Water leaves a swinging kitchen tap through this tube. Millimetres, from the crossing of the column's upright axis and the elbow's level axis.
- Elbow: a level socket 16.1 across, floor at 17 out, mouth at 27.5.
- Outlet fitting: a socket 16.1 across and 6.8 deep. The tube must end 183.4 out and 11.8 below the level axis, pointing down and 5° outward.
- Somebody leans on the outlet, 184.5 out, with 100 N.
- 9 L/min of drinking water, up to 80 °C.
- Nothing may rise more than 60 above the axis.
- It is the longest piece in view and must look like old ornamented brassware; plain tube won't do.
- Our bender takes plain round tube only.
- 12,000 a year.

Lengthwise reeds give the old look, but our bender cannot take a reeded profile. The tube is therefore gravity die cast in brass CC754S with 24 reeds, around a wired sand core. That core is 12 across and about 16 diameters long, the hard part of the job.

From the elbow the tube runs level, climbs at 33°, then turns down on a 35 radius. Without the climb the same bend would end about 39 below the axis instead of 11.8. Its top stays 36 above the axis.

The reeds are 18 across overall, leaving about 2.5 of wall in the grooves. Those near the die's parting run shallower so that they draw. Both ends are milled plain to 16, so solder closes all round with 0.1 of gap. The elbow end is weakest: 100 x 159 / 275 mm³ = 58 MPa.

The model, in CadQuery:

```python
"""Spout tube."""

import math

import cadquery as cq

TUBE_START = 17
TUBE_D, TUBE_TAIL = 18, 7
TUBE_LEGS = [(67, 40, 33), (27.5, 35, -118)]
REEDS, REED_D = 24, 2.6  # cast, since the bender takes no reeded brass tube; those at the parting lie shallower
TUBE_BORE, TUBE_END_D, TUBE_ROOT, END_CHAMFER = 12, 16, 10.7, 0.4  # both ends are cut plain, so that the solder closes all round


def tube_path(root=0, tail=TUBE_TAIL):
    """The spout's centre line in the XY plane, from root past the floor of the elbow's socket."""
    path = cq.Workplane("XY").moveTo(TUBE_START + root, 0)
    way = 0
    for (straight, radius, angle), skip in zip(TUBE_LEGS, (root, 0)):
        chord = 2 * radius * math.sin(math.radians(abs(angle) / 2))
        chord_way = math.radians(way + angle / 2)
        path = path.polarLine(straight - skip, way).tangentArcPoint(
            (chord * math.cos(chord_way), chord * math.sin(chord_way))
        )
        way += angle
    if tail:
        path = path.polarLine(tail, way)
    return path.wire().val()


REEDED = tube_path(TUBE_ROOT, 0)
TUBE_ENDS = [(cq.Plane(REEDED.positionAt(end), xDir=(0, 0, 1), normal=REEDED.tangentAt(end) * way), length)
             for end, way, length in ((0, -1, TUBE_ROOT), (1, 1, TUBE_TAIL))]  # each shoulder, and the plain length beyond it


def reeded_length():
    """Each reed runs on toward the parting, so that it draws from the die."""
    pitch_r = (TUBE_D - REED_D) / 2
    angles = [2 * math.pi * i / REEDS for i in range(REEDS)]
    reeds = [(pitch_r * math.cos(a), pitch_r * math.sin(a)) for a in angles]
    profile = cq.Sketch().push(reeds).circle(REED_D / 2).reset()
    for x, y in reeds[1:REEDS // 2]:
        profile = profile.push([(x, 0)]).rect(REED_D, 2 * y).reset()
    return (
        cq.Workplane("YZ", origin=(TUBE_START + TUBE_ROOT, 0, 0))
        .placeSketch(profile.clean())
        .sweep(REEDED)
    )


def tube_bore(past=1):
    """The waterway, run on past both ends."""
    return (
        cq.Workplane("YZ", origin=(TUBE_START - past, 0, 0))
        .circle(TUBE_BORE / 2)
        .sweep(tube_path(-past, TUBE_TAIL + past))
    )


tube = reeded_length()
for shoulder, length in TUBE_ENDS:
    plain_end = (
        cq.Workplane("XY")
        .circle(TUBE_END_D / 2)
        .extrude(length)
        .faces(">Z")
        .edges()
        .chamfer(END_CHAMFER)
    )
    tube = tube.union(cq.Workplane(obj=plain_end.val().moved(cq.Location(shoulder))))

result = tube.cut(tube_bore())
```
